- 1,500 a year, each with its own serial number.
- Identifies a plug-in electronic unit when a technician has it in hand.
- Shows type, serial number and supply voltage: three lines of 2 mm letters, the longest about 30 mm.
- Sits on a flat, powder-coated steel plate, in a free area of 84 x 38 mm.
- Carries no load, but is rubbed by hands and by the edges of the slot when the unit slides in and out; the slot leaves more than 2 mm over the plate.
- Dry air of 5 to 50 °C, with an occasional wipe of isopropanol.

Three lines of 2 mm letters with 1.5 mm between them stand 9 mm high. With a margin of 1.5 mm above and below, and 3 mm at each end of a 30 mm line, the label becomes 36 x 12 mm, well inside the free area.

Paper would soak up the isopropanol and scuff, so I use white polyester film with adhesive, 0.1 mm thick. It lies almost flush on the coat and stays clear of the slot. The corners have a 1.5 mm radius, because a sharp corner is the first place that rubbing lifts.

Each serial number differs, so the labels should reach the printer on a roll. A steel-rule die cuts through film and adhesive only, and leaves the liner whole to carry them. The die is a simple outline, cheap enough for this number.

The part in build123d (millimetres):

```python
"""Label."""

from build123d import *

LABEL_W = 36
LABEL_D = 12
LABEL_T = 0.1
LABEL_R = 1.5

with BuildPart() as label:
    with BuildSketch():
        RectangleRounded(LABEL_W, LABEL_D, LABEL_R)
    extrude(amount=LABEL_T)

result = label.part
```
